Electrics lie under the middle of this gluing machine, and a deck has to shield them from drips and from a hand that leans on it with 100 N. It rests on two ledges, 12 mm wide, along housings that face each other 182 mm apart; from the midline and the machine's centre, M3 threads in the ledges lie at ±85 mm, at 250 mm to the front and 50 and 350 mm to the rear. A front panel begins 342 mm ahead of the centre, the rear panel's outer face is 381.5 mm behind it with its top edge level with the ledges, and moving saddles pass 7.5 mm above the ledges, right over the screws. Dried glue is scraped and washed off it, and 200 are needed a year.

Scraping would soon go through paint, so the deck is bare stainless 304. It stays a flat laser-cut sheet, because the ledges already support both long edges and a fold would only catch glue.

Between the ledges 158 mm is free. At 1.5 mm thickness, a hand's 100 N in the middle sinks the sheet by about 0.7 mm, which is acceptable. With low button heads on the M3 screws, about 4 mm remains under the saddles.

The sheet is 181 mm wide and has 0.5 mm free at each housing, so it goes in without force and leaves only a narrow gap. It is 723.5 mm long: it meets the front panel, and covers the rear panel's top edge so that drips run off outside. Six holes of 3.4 mm take up small errors between the two housings. The joints aren't sealed, so a flood would still get through.

The part in FreeCAD (millimetres):

```python
"""Middle deck."""

import FreeCAD as App
import Part
from FreeCAD import Vector


def grid(xs, ys):
    return [(x, y) for x in xs for y in ys]


def both(size, middle=0):
    return (middle - size, middle + size)


def level(z, points):
    return [Vector(x, y, z) for x, y in points]


NZ = Vector(0, 0, -1)
CLEAR = {3: 3.4, 4: 4.5, 5: 5.5, 6: 6.6, 8: 9}
BASE_REAR = 380
DECK_T = 1.5
DECK_FRONT = -342
DECK_SCREW_YS, DECK_SCREW_IN = (-250, 50, 350), 5.5
REAR_T = 1.5
Y_X = 151
Y_W = 120


def block(x, y, z):
    """A box between the given pairs of coordinates."""
    return Part.makeBox(x[1] - x[0], y[1] - y[0], z[1] - z[0], Vector(x[0], y[0], z[0]))


def rods(points, way, d, length):
    return [Part.makeCylinder(d / 2, length, p, way) for p in points]


MIDDLE_DECK_W = 2 * Y_X - Y_W - 1
MIDDLE_DECK_SCREWS = grid(both(MIDDLE_DECK_W / 2 - DECK_SCREW_IN), DECK_SCREW_YS)
width = MIDDLE_DECK_W
screws = MIDDLE_DECK_SCREWS

sheet = block(both(width / 2), (DECK_FRONT, BASE_REAR + REAR_T), both(DECK_T / 2))
sheet = sheet.cut(rods(level(DECK_T / 2, screws), NZ, CLEAR[3], DECK_T))

result = sheet
Part.show(result)
```
